A cave rover's 500 mm wheel is a flat star of 2 mm aluminium 5052 with twelve arms, each 16 mm wide; this part stands on one arm, stiffens it against side loads and bites into the ground at its tip. Measured from the wheel's axis and the star's outer face, the ground is at radius 250 mm, the rim's folded treads reach 34 mm inboard with their corners at radius 233 mm, and a hub boss 26 mm across stands 6 mm proud in the middle, where the twelve parts meet. Each arm has six slots of 13.2 × 3.2 mm along its middle, the first centred at radius 62 mm and the rest 26 mm apart, and neighbouring treads leave a gap of about 4 mm at each corner, in line with the arm. There are 60 mm of room outboard, the drive can put its 28 Nm peak on a single tip, and 96 parts are needed a year.

The arm is thin and bends sideways, so the part is a plate on edge: 3 mm aluminium 5052-H32, laser-cut flat and weldable to the star. It is 47 mm high near the axis and tapers in one arc to the rim, as the bending moment does.

Six tabs, 13 mm long and as deep as the star is thick, place the blade and take the weld. The nose stops at radius 5.7 mm, because twelve 3 mm plates touch at 1.5 / tan 15° = 5.6 mm; there they are welded into a cone. The root is cut back to radius 17 mm to pass the hub boss.

Outside radius 230 mm the plate drops 39 mm inboard and becomes the cleat, across the full tread. It stands in the gap between two treads with about 0.5 mm to spare on each side, and is welded to both, so that it bends only beyond their corners. The peak torque puts 28 / 0.25 = 112 N on it, 17 mm beyond the tread's corner: 1,900 Nmm on 39 × 3² / 6 = 58 mm³, or 33 MPa. Two oval windows save weight.

CAD program (OpenSCAD, mm):

```openscad
// Spoke blade.

$fn = 96;

WHEEL_R = 250;
DISC_T = 2;
BLADE_T = 3;
TAB_FIRST = 62;
TAB_PITCH = 26;
TABS = 6;
TAB_L = 13;
// radius, height over the disc
BLADE_NOSE = [5.7, 47];
BLADE_MID = [130, 35];
BLADE_TIP = [246, 3];
BLADE_ROOT = 17;
CLEAT_R = 230;
CLEAT_W = 39;
BLADE_OVALS = [[88, 23, 66, 20, -3], [155, 16.5, 47, 9, -8]];  // radius, height, length, width, slant

eps = 0.01;

// centre of the circle through three points
function arc_centre(a, b, c) =
    let (d = 2 * (a.x * (b.y - c.y) + b.x * (c.y - a.y) + c.x * (a.y - b.y)))
    [(a * a) * (b.y - c.y) + (b * b) * (c.y - a.y) + (c * c) * (a.y - b.y),
     (a * a) * (c.x - b.x) + (b * b) * (a.x - c.x) + (c * c) * (b.x - a.x)] / d;

// shallow arc from a over b to c, as points
function arc_points(a, b, c, steps = 48) =
    let (
        m = arc_centre(a, b, c),
        r = norm(a - m),
        from = atan2(a.y - m.y, a.x - m.x),
        to = atan2(c.y - m.y, c.x - m.x)
    )
    [for (i = [0 : steps])
        let (t = from + (to - from) * i / steps)
        m + r * [cos(t), sin(t)]];

module outline() {
    polygon(concat(
        arc_points(BLADE_NOSE, BLADE_MID, BLADE_TIP),
        [
            [WHEEL_R, 0],
            [WHEEL_R, 7 - CLEAT_W],
            [WHEEL_R - 7, -CLEAT_W],
            [CLEAT_R, -CLEAT_W],
            [CLEAT_R, 0],
            [BLADE_ROOT, 0],
            [BLADE_ROOT, 18],
            [BLADE_NOSE.x, 34]
        ]
    ));
}

module tabs() {
    for (k = [0 : TABS - 1])
        translate([TAB_FIRST + k * TAB_PITCH - TAB_L / 2, -DISC_T])
            square([TAB_L, DISC_T + eps]);
}

module ovals() {
    for (o = BLADE_OVALS)
        translate([o[0], o[1]])
            rotate(o[4])
                scale([1, o[3] / o[2]])
                    circle(d = o[2]);
}

linear_extrude(height = BLADE_T)
    difference() {
        union() {
            outline();
            tabs();
        }
        ovals();
    }
```
